Four leaning legs carry 250 V inside the drive of a vibratory feeder and need a guard round them, which sits on the earthed base's turned rim, 290 mm across and 9 mm high. Counted upward from the ledge at the foot of that rim, the vibrating top plate's underside is at 146 mm; the guard may not touch it, yet no 12 mm finger may get in between, while the openings at the base's foot pockets need a guard of their own. Inside, the base's leg seats reach 145 mm from the axis and stand 20 mm above that ledge, but base and top plate are 320 and 300 mm across, so the guard must go on and come off sideways with the drive assembled; 300 a year are needed, for dry rooms at 0 to 40 °C.

The guard has to pass round a finished drive, so it is a split band that springs open. It is laser cut from 0.8 mm DC01 sheet and rolled.

- **Height:** 137 mm leaves 9 mm under the top plate, too little for a 12 mm finger and clear of the vibration.
- **Grip:** it is rolled to 289.2 mm inside, 0.8 mm under the rim's diameter, and worm clamps draw it tight. Paint must be kept off its foot, where bare steel on the rim earths it.
- **Seam:** the ends stand 5.6 mm apart as rolled.
- **Thickness:** opened evenly to a 197 mm radius, the band has a mouth of about 294 mm, enough for the 290 mm across the seats. The bending stress is 210,000 × 0.4 × (1/145 − 1/197) = 153 MPa, about where this soft steel starts to yield, so it springs back almost fully. At 1.5 mm it would be 287 MPa, and the band would stay bent.

The model, in build123d:

```python
"""Cover. A springy band: it is opened to pass round the legs, then drawn tight on the base's rim."""

import math
from build123d import *

SPIGOT_R = 145
COVER_T, COVER_H = 0.8, 137
COVER_GRIP = 0.4  # rolled this much tighter than the spigot
SEAM_GAP = 2.2


def sin(angle):
    return math.sin(math.radians(angle))


def cos(angle):
    return math.cos(math.radians(angle))


def polar(radius, angle):
    return (radius * cos(angle), radius * sin(angle))


def sector(inner, outer, start, end):
    """Part of a ring, counter-clockwise from start to end."""
    with BuildSketch() as sketch:
        with BuildLine():
            CenterArc((0, 0), outer, start, end - start)
            Line(polar(outer, end), polar(inner, end))
            CenterArc((0, 0), inner, end, start - end)
            Line(polar(inner, start), polar(outer, start))
        make_face()
    return sketch.sketch


inner = SPIGOT_R - COVER_GRIP
thickness = COVER_T
start = SEAM_GAP / 2
end = 360 - SEAM_GAP / 2
height = COVER_H

with BuildPart() as strip:
    extrude(sector(inner, inner + thickness, start, end), amount=height, dir=(0, 0, 1))

result = strip.part
```
